Please design the bearing that carries a turbocharger's shaft; each unit has two, so 40,000 a year. The shaft's journal is 9.97 mm in diameter and turns at 98,000 rpm. The iron housing's bore is 16 mm H7. Two snap rings in that bore, 13.6 mm inside, stand 9.3 mm apart, face to face; take the middle between them as datum. Engine oil at 2 to 5 bar arrives through one 3 mm drilling in the bore's wall, up to 1 mm off that middle. Residual unbalance of the overhung wheels can load one bearing with about 200 N, turning with the shaft. We want two oil films, one on the journal and one in the housing, with at least 0.03 mm and 0.06 mm of play on diameter, so that the shaft is damped.

Two films mean a loose bush that floats in the housing. I turn it from phosphor bronze bar, bore and outside in one chucking so that they run true to each other. The bore is 10 mm H6 and the outside 15.94 mm h7, which gives the two plays at their least. At 9 mm long it keeps 0.3 mm of end float between the snap rings. The load spreads over 10 x 9 mm, about 2.2 MPa, which is modest for bronze.

The bush turns, so its oil holes can't stay in line with the one drilling. A groove 4 mm wide and 0.5 mm deep runs round the outside and stays over most of the drilling even where that is 1 mm off the middle. From the groove, six 1.5 mm cross holes feed the inner film.

CAD program (FreeCAD, mm):

```python
"""Journal bearing. z runs along the shaft from one end face; with the bush centred between its snap rings, the brief's datum is at z = BEARING_L / 2."""

import FreeCAD as App
import Part
from FreeCAD import Vector

BORE_D = 16
JOURNAL_D = 10
OUTER_PLAY = 0.06
BEARING_L = 9


def ring(inner, outer, z0, z1):
    base = Vector(0, 0, z0)
    return Part.makeCylinder(outer, z1 - z0, base).cut(Part.makeCylinder(inner, z1 - z0, base))


BEARING_GROOVE, BEARING_HOLE = (4, 0.5), 1.5

outer, (wide, deep) = (BORE_D - OUTER_PLAY) / 2, BEARING_GROOVE

part = ring(JOURNAL_D / 2, outer, 0, BEARING_L)
part = part.cut(ring(outer - deep, outer, (BEARING_L - wide) / 2, (BEARING_L + wide) / 2))

drill = Part.makeCylinder(
    BEARING_HOLE / 2, BORE_D, Vector(-BORE_D / 2, 0, BEARING_L / 2), Vector(1, 0, 0)
)
for angle in (0, 120, 240):
    part = part.cut(drill.rotated(Vector(0, 0, 0), Vector(0, 0, 1), angle))

result = part
Part.show(result)
```
